The steel can of a small two-pole motor, 35.8 mm outside with a 1.21 mm wall, is too thin to return its magnets' flux, and this part must help it. Inside the can are two ferrite arcs of 135 degrees, lying 5.7 to 39.7 mm from its front face; about 0.15 mWb returns each way round from pole to pole. The can's outside is straight from 3.2 to 53.7 mm, the part goes on after the magnets are glued, and the motor must fit a 42 mm round space in a dry room, 50,000 times a year.

Over the magnets' 34 mm, the can alone would have to carry 0.15 mWb in 41 mm², about 3.7 T, which steel cannot do. A wrap 0.91 mm thick and 33.3 mm long adds 30 mm² and brings this to about 2.1 T. That is still saturated, so the motor's torque has to be measured.

Mild galvanised sheet carries flux well and needs no further coating. It is blanked flat and rolled, which wastes little and needs no drawing.

The ring is rolled about 0.7 mm smaller than the can and springs open over it, so it grips without glue or welding. The bending stress is roughly 206,000 × 0.91 × 0.7 / 36.6² = 98 MPa. Its 3 mm seam is placed over the middle of a pole, where the flux divides and none has to cross. The front edge has a notch of 3 x 2.3 mm, a quarter turn from the seam.

CAD program (build123d, mm):

```python
"""Flux ring, drawn as it sits on the can. Before fitting it is rolled smaller, to a bore of 35.1 mm, which closes its seam to about 1 mm.

z = 0 is the ring's front edge, 4.2 mm behind the can's front face; +z runs toward the can's rear.
"""

from build123d import *

ON_BASE = (Align.CENTER, Align.CENTER, Align.MIN)
OUTWARD = (Align.MIN, Align.CENTER)
CAN_D = 35.8
FLUX_T = 0.91
FLUX_L = 33.3
FLUX_GRIP = 0.06
NOTCH_W = 3
NOTCH_L = 2.3
FLUX_GAP = 3  # the seam lies over a pole, where no flux crosses it
FLUX_R = (CAN_D - FLUX_GRIP) / 2


def tube(outer_d, inner_d, length, edge=0):
    with BuildPart() as ring:
        Cylinder(outer_d / 2, length, align=ON_BASE)
        Hole(inner_d / 2)
        if edge:
            chamfer(ring.edges().filter_by(GeomType.CIRCLE), edge)
    return ring.part


with BuildPart() as ring:
    add(tube(2 * (FLUX_R + FLUX_T), 2 * FLUX_R, FLUX_L))
    Box(CAN_D, FLUX_GAP, FLUX_L, align=(*OUTWARD, Align.MIN), mode=Mode.SUBTRACT)
    Box(NOTCH_W, CAN_D, NOTCH_L, align=(Align.CENTER, Align.MAX, Align.MIN), mode=Mode.SUBTRACT)

result = ring.part
```
